Wanted: a guard between a scooter rider's leg and the wheel beside it, which also catches spray. Shoes will knock it each time someone mounts, in winter too.

Datum is the floor under the middle of the axle, x outward. The tyre is 254 mm across, spans x 194 to 264 and turns about an axis at z 127. The deck's top is at z 184 and ends at x 182; the foot mat ends at x 158. Under the deck at x 175.5 runs a rib that stands on the chassis.

The chassis plate lies at z 165 to 168. It has 4 mm holes at x 168, y ±38 and ±72, and the deck has 8.2 mm holes above them. Screws can only come from below. Don't reach further out than the tyre.

Both sides together make 40,000 a year. No painting.

Knocks in the cold decide the material: PC-ABS is tougher than plain ABS and still leaves the injection mould with a finished face.

The roof follows an arc of 157 mm radius about the axle, 30 mm outside the tyre. From the mat's edge it sweeps up and out to x 249, inside the tyre's outer face. The wall is 4.4 mm, thick for a moulding, since a shoe hits it from the side. A rim, 2.5 mm wide and 7 mm deep, stiffens the free edge.

A heel rib 164 mm long stands on the deck at x 175.5, right over the deck's own rib. A push on the roof thus goes down into the chassis and doesn't bend the deck.

Four bosses pass through the deck's holes and land on the chassis at z 168. The thread-forming screws pull them against metal, and no screw shows from above. All four bosses end at z 186.5, inside the roof, which dips to about 186.7 over the inboard edge of the two at y ±38. Ended at 186.9, a sliver of each of these two would stand 0.2 mm out of the finished face. Everything draws upward, so the mould needs no slides.

The part in CadQuery (millimetres):

```python
"""Fender."""

import math
import cadquery as cq

WALL = 2.5  # width of the rim
AXLE_Z = 127
DECK_TOP = 184
FENDER_R, FENDER_RIM = 157, 7
FENDER_WALL, FENDER_HEEL = 4.4, 175.5  # the heel is a rib that stands on the deck
FENDER_SWEEP = [(177, 0.18), (180, 0.48), (187, 0.77), (204, 0.945), (228, 0.995), (256, 0.96)]  # x, share of the height over the deck
FENDER_TOE = [(159, 187), (170, 189)]
FENDER_PLAN = [(161, 102), (180, 100), (196, 93), (216, 80), (236, 64), (246, 38), (249, 0)]
PLATE_TOP = 168
FENDER_SCREWS = [(168, y) for y in (-72, -38, 38, 72)]
MAT_Y = 82


def beside(points, gap):
    """A plane row of points, moved to its right by gap."""
    out = []
    for k, (u, v) in enumerate(points):
        a, b = points[max(k - 1, 0)], points[min(k + 1, len(points) - 1)]
        run = math.dist(a, b)
        out.append((u + gap * (b[1] - a[1]) / run, v - gap * (b[0] - a[0]) / run))
    return out


def fender_sheet(top=0.0, under=FENDER_RIM):
    """A layer of the fender's surface, between two depths under its top."""
    def section(y):
        rise = AXLE_Z + math.sqrt(FENDER_R ** 2 - y * y) - DECK_TOP
        line = FENDER_TOE + [(x, DECK_TOP + share * rise) for x, share in FENDER_SWEEP]
        steps = [0, 11, 24, 44, 66, 88, 110, 138]
        face = cq.Workplane("XZ", origin=(0, y, 0)).spline(beside(line, top), parameters=steps)
        if under is None:
            return face.lineTo(line[-1][0], 150).lineTo(line[0][0], 150).close().val()
        back = beside(line, under)[::-1]
        return (
            face.lineTo(*back[0])
            .spline(back, parameters=[steps[-1] - s for s in reversed(steps)])
            .close()
            .val()
        )
    return cq.Workplane(obj=cq.Solid.makeLoft([section(y) for y in range(-108, 109, 18)]))


def fender_plan(inset=0.0, lean=0.02):
    """The fender's outline in plan, as a body with draft."""
    def outline(z):
        rim = beside(FENDER_PLAN + [(x, -y) for x, y in FENDER_PLAN[-2::-1]], inset + lean * (z - DECK_TOP - 50))
        for k in (0, -1):
            rim[k] = (FENDER_PLAN[0][0] + inset, rim[k][1])
        # one step of the parameter to each point, so that the sections of the loft match
        steps = [float(k) for k in range(len(rim))]
        return cq.Workplane("XY", origin=(0, 0, z)).spline(rim, parameters=steps).close().val()
    return cq.Workplane(obj=cq.Solid.makeLoft([outline(160), outline(300)], True))


def pegs(d0, d1, z0, z1):
    """Pins, bosses or cored holes with draft, at the screws."""
    cone = cq.Solid.makeCone(d0 / 2, d1 / 2, z1 - z0)
    return (
        cq.Workplane("XY", origin=(0, 0, z0))
        .pushPoints(FENDER_SCREWS)
        .eachpoint(cone, useLocalCoordinates=True)
    )


def pad(w, l, z0, z1, lean):
    """A rib or pocket, w by l at z0, whose sides lean in by so many degrees toward z1."""
    less = abs(z1 - z0) * math.tan(math.radians(lean))
    return (
        cq.Workplane("XY", origin=(0, 0, z0))
        .rect(w, l)
        .workplane(offset=z1 - z0)
        .rect(w - 2 * less, l - 2 * less)
        .loft(ruled=True)
    )


def below(z):
    return cq.Workplane("XY", origin=(0, 0, -100)).box(800, 800, z + 100, centered=(True, True, False))


heel = (
    pad(3.2, 2 * MAT_Y, DECK_TOP + 20, DECK_TOP, 1)
    .translate((FENDER_HEEL, 0, 0))
    .intersect(fender_sheet(FENDER_WALL / 2, None))
)

fender = (
    fender_sheet()
    .intersect(fender_plan())
    .cut(fender_sheet(FENDER_WALL, None).intersect(fender_plan(WALL)))
    .cut(below(DECK_TOP))
    .union(heel)
    .union(pegs(7.2, 7.7, PLATE_TOP, DECK_TOP + 2.5))  # ends 0.2 under the dip in the roof
    .cut(pegs(2.85, 2.6, PLATE_TOP, DECK_TOP + 1))
)

result = fender
```
